In a battery of 14 round cells, two pairs stand at the ends of the series string. A tab must join the two cells of such a pair and take the pack's lead.

- Cells: 21.3 mm in diameter, centres at (−9.7, −5.6) and (9.7, 5.6) mm from the tab's middle. The positive button is 9 mm across; the can round it is negative, and is covered by a sleeve and an insulating ring.
- The tab is spot-welded to both cells.
- A lead is soldered on at (−7.5, −5.6) on one pair and at (−4, −5.6) on the other.
- Current: 8 A in the lead, 4 A from each cell.
- The tab must stay within the outline of its two cells, and be at most 0.4 mm thick, as insulating paper lies flat over it.
- Dry, sealed case.
- 120,000 a year.

A flat strap suits this job. It is blanked from nickel silver strip, 0.3 mm thick, which takes both spot welds and solder.

The outline is a parallelogram that runs from cell to cell, 27.4 mm long in x and about 11.1 mm wide across the strap. It reaches 4 mm past each cell's centre, room enough for the welds, and stays within the pair's outline. The welds alone would need a strap only 7.4 mm wide, but on the second pair the lead's place would lie right on its edge, so the solder would hold on one side only. That won't do for a lead that carries 8 A. So both long edges lie 2 mm further out in y, and the strap reaches 1.9 mm past the lead's centre. The corners are rounded to 1.5 mm, so they don't cut the paper.

Nickel silver conducts worse than pure nickel, so the loss needs a check. The far cell's 4 A travel about 20 mm through 11.1 × 0.3 = 3.3 mm². At 0.3 µΩ m this is 1.8 mΩ, and 4² × 0.0018 = 0.03 W, which hardly warms the strap.

The shape is the same after half a turn, so either end may go on either cell.

The model, in FreeCAD:

```python
"""Cell tab."""

import math
import FreeCAD as App
import Part
from FreeCAD import Vector

CELL_PITCH = 22.4
STRAP_T = 0.3
LEAD_ROOM = 2  # the long edges lie so much further out in y, to back the lead's solder all round

CELL_SPOTS = [(row * CELL_PITCH * math.sin(math.radians(60)) / 2, (k - 3 + row / 4) * CELL_PITCH) for k in range(7) for row in (-1, 1)]


def link_outline(groups, more=0):
    """A strap over one or two pairs of cells, about the middle of the first pair; its long edges lie so much further out in y."""
    (x, y), reach, side = CELL_SPOTS[7], (groups - 1) * CELL_PITCH, 4 + more
    return [(-x - 4, -y - side), (x + 4, y - side), (x + 4, y + reach + side), (-x - 4, reach - y + side)]


points = [Vector(x, y, 0) for x, y in link_outline(1, LEAD_ROOM)]
outline = Part.Face(Part.makePolygon(points + points[:1]))
tab = outline.extrude(Vector(0, 0, STRAP_T))
tab = tab.makeFillet(1.5, [e for e in tab.Edges if e.BoundBox.ZLength > STRAP_T / 2])

result = tab
Part.show(result)
```
